We need the top of a slide-in drone battery, which must also lock it in the craft and release it by thumb. Datum: the tray's front face and rim plane, z up.

The ABS tray is 33.6 x 85 mm and 12.6 mm deep, with walls 1.15 mm thick at the rim. Guide rails in the bay run 1.2 mm above the rim. Between them is a 15 mm wide channel with 2.6 mm of headroom; its roof is open, 13 mm wide, from y 49.5 to 77.4. The craft's tail wall stands at y 77.5 to 79, with a notch 12.6 mm wide whose top edge is at z 4.7; lock behind that edge. The mouth of the bay is 14.0 mm high, and an upside-down pack must be refused there.

In the tray, a charge board lies with its top at z -3.4 and needs holding down. Its lamp, 14.9 mm back and 11.5 mm right of centre seen from the tail, must be visible. A bulkhead's front face is at y 20. Expect frequent use; 300,000 a year.

The lid needs a spring latch and a joint to an ABS tray, so it is moulded in ABS and can be welded on. As drawn, though, its underside is flat where it meets the rim, and an ultrasonic weld needs a ridge to melt: before the lid is made, add one of triangular section, 0.3 mm high and 0.6 mm wide, along the middle of the tray's 1.15 mm rim. The plate is 1 mm thick, which leaves 0.2 mm under the rails.

The latch is an 11 mm wide arm over the plate, rooted at y 65.5 and reaching y 87, where a lip gives the thumb something to pull. Its barb overlaps the notch's edge by 0.8 mm. The gap beneath is 1.2 mm at the root and 2.1 mm at the tail, enough to free the barb, and then the closed plate stops the arm. One slide in the mould forms this gap.

Two ribs, 1.2 mm high, run forward from the latch. Upside down, the pack is 13.6 + 1.2 = 14.8 mm high there, too much for the 14.0 mm mouth. Below, two pins hold the charge board down, a lip backs the bulkhead, and a 1.5 mm hole shows the lamp.

CAD program (FreeCAD, mm):

```python
"""Battery lid. In this program the tray's front face is at y = -25.5 and its rim at z = 16.4; y runs toward the tail."""

import math
import FreeCAD as App
import Part
from FreeCAD import Vector

SIDES = (1, -1)
WALL = 1
RIB_DRAFT = 0.6
PACK_W = 33.6
PACK_Y = (-25.5, 59.5)
PACK_Z = (3.8, 17.4)
TRAY_WALL = 1.15
KEY_Y, KEY_HIGH = -22, 1.2  # rib on the lid
CELL_Y = -4
BULKHEAD = 1.2
CHARGER_Z = 12
CHARGER_T = 1
LID_PINS = [(14.3, -19), (-14.3, -8.2)]
CHARGE_LAMP = (-11.5, -10.6)
LATCH_Y, LATCH_W, LATCH_GAP, LATCH_TOP = (40, 61.5), 11, (1.4, 2.1), 20.9  # thumb latch over the lid: root and tip
BARB_Y = 51.8
BARB_LONG = 4
BARB_HIGH = 1


def both_sides(points):
    return [*points, *[(-x, y) for x, y in reversed(points)]]


def outline(points, radius, z, inset=0):
    """A wire through counterclockwise points with round corners, moved inward by the inset."""
    points = [Vector(x, y, z) for x, y in points]
    corners = []
    for before, point, after in zip(points[-1:] + points[:-1], points, points[1:] + points[:1]):
        a, b = (point - before).normalize(), (after - point).normalize()
        n1, n2 = Vector(a.y, -a.x, 0), Vector(b.y, -b.x, 0)
        centre = point - (n1 + n2) * (radius / (1 + n1.dot(n2)))
        r = radius - inset
        corners.append((centre + n1 * r, centre + (n1 + n2).normalize() * r, centre + n2 * r))
    edges = []
    for corner, following in zip(corners, corners[1:] + corners[:1]):
        edges.append(Part.Arc(*corner).toShape())
        edges.append(Part.LineSegment(corner[2], following[0]).toShape())
    return Part.Wire(edges)


def bar(width, y0, y1, z0, z1, x=0):
    """A box that is centred on x."""
    return Part.makeBox(width, y1 - y0, z1 - z0, Vector(x - width / 2, y0, z0))


def along_x(points, start, end):
    """Extrudes a polygon in y and z from one x to another."""
    wire = Part.makePolygon([Vector(start, y, z) for y, z in points + points[:1]])
    return Part.Face(wire).extrude(Vector(end - start, 0, 0))


def lean(height, draft):
    return height * math.tan(math.radians(draft))


LID_Z = PACK_Z[1] - WALL
PACK_PLAN = both_sides([(PACK_W / 2 - 1.5, PACK_Y[0]), (PACK_W / 2, PACK_Y[0] + 3), (PACK_W / 2, PACK_Y[1])])


def latch_gap():
    """The room between the lid and its latch."""
    (root, tip), (narrow, wide), top = LATCH_Y, LATCH_GAP, PACK_Z[1]
    rise = (wide - narrow) / (PACK_Y[1] - root)
    gap = along_x([
        (root, top + lean(PACK_Y[1] - root, RIB_DRAFT)),
        (tip + 1, top - lean(tip + 1 - PACK_Y[1], RIB_DRAFT)),
        (tip + 1, top + narrow + rise * (tip + 1 - root)),
        (root, top + narrow),
    ], -LATCH_W / 2, LATCH_W / 2)
    edges = [e for e in gap.Edges if e.BoundBox.XLength > 1 and abs(e.CenterOfMass.y - root) < 0.001]
    return gap.makeFillet(0.5, edges)


(nose, tail), (root, tip), top, half = PACK_Y, LATCH_Y, PACK_Z[1], LATCH_W / 2
plate = Part.makeLoft([outline(PACK_PLAN, 1.2, LID_Z), outline(PACK_PLAN, 1.2, top, lean(WALL, 10))], True, True)
plate = plate.cut(along_x([(nose, top), (nose + 0.5, top), (nose, top - 0.3)], -PACK_W / 2, PACK_W / 2))

# The thumb latch stands over the closed lid, which is its stop; the thumb draws the pack out by the lip at its tip.
latch = along_x([
    (root - 2.8, top),
    (tail - 0.4, top),
    (tip, top + LATCH_GAP[1]),
    (tip, LATCH_TOP + 0.6),
    (tip - 0.8, LATCH_TOP + 0.6),
    (tip - 1.2, LATCH_TOP),
    (BARB_Y, LATCH_TOP),
    (BARB_Y, LATCH_TOP + BARB_HIGH),
    (BARB_Y - 0.8, LATCH_TOP + BARB_HIGH),
    (BARB_Y - BARB_LONG, LATCH_TOP),
    (root - 1.2, LATCH_TOP),
], -half, half)
parts = [latch.cut(latch_gap())]

# two ribs brace the latch's root; upside down, their square ends meet the sill of the bay
for side in SIDES:
    parts.append(bar(WALL, KEY_Y, root - 1.5, top, top + KEY_HIGH, side * (half - 1)))

# lips that locate it and back the bulkhead, and pins that hold the charge board down
inner, face = PACK_W / 2 - TRAY_WALL - 0.1, CELL_Y - BULKHEAD - 0.4
for side in SIDES:
    parts.append(bar(WALL, CELL_Y + 2, tail - 4, LID_Z - 0.7, LID_Z, side * (inner - WALL / 2)))
parts.append(bar(20, tail - TRAY_WALL - WALL - 0.1, tail - TRAY_WALL - 0.1, LID_Z - 0.7, LID_Z))
parts.append(bar(20, face - WALL, face, LID_Z - 1, LID_Z))
pin_z = CHARGER_Z + CHARGER_T
for x, y in LID_PINS:
    parts.append(Part.makeCone(0.8, 0.8 + lean(LID_Z - pin_z, 1), LID_Z - pin_z, Vector(x, y, pin_z)))

lid = plate.multiFuse(parts)
lid = lid.cut(Part.makeCylinder(0.75, WALL + 0.2, Vector(*CHARGE_LAMP, LID_Z - 0.1)))  # the charge lamp shows through

result = lid.removeSplitter()
Part.show(result)
```
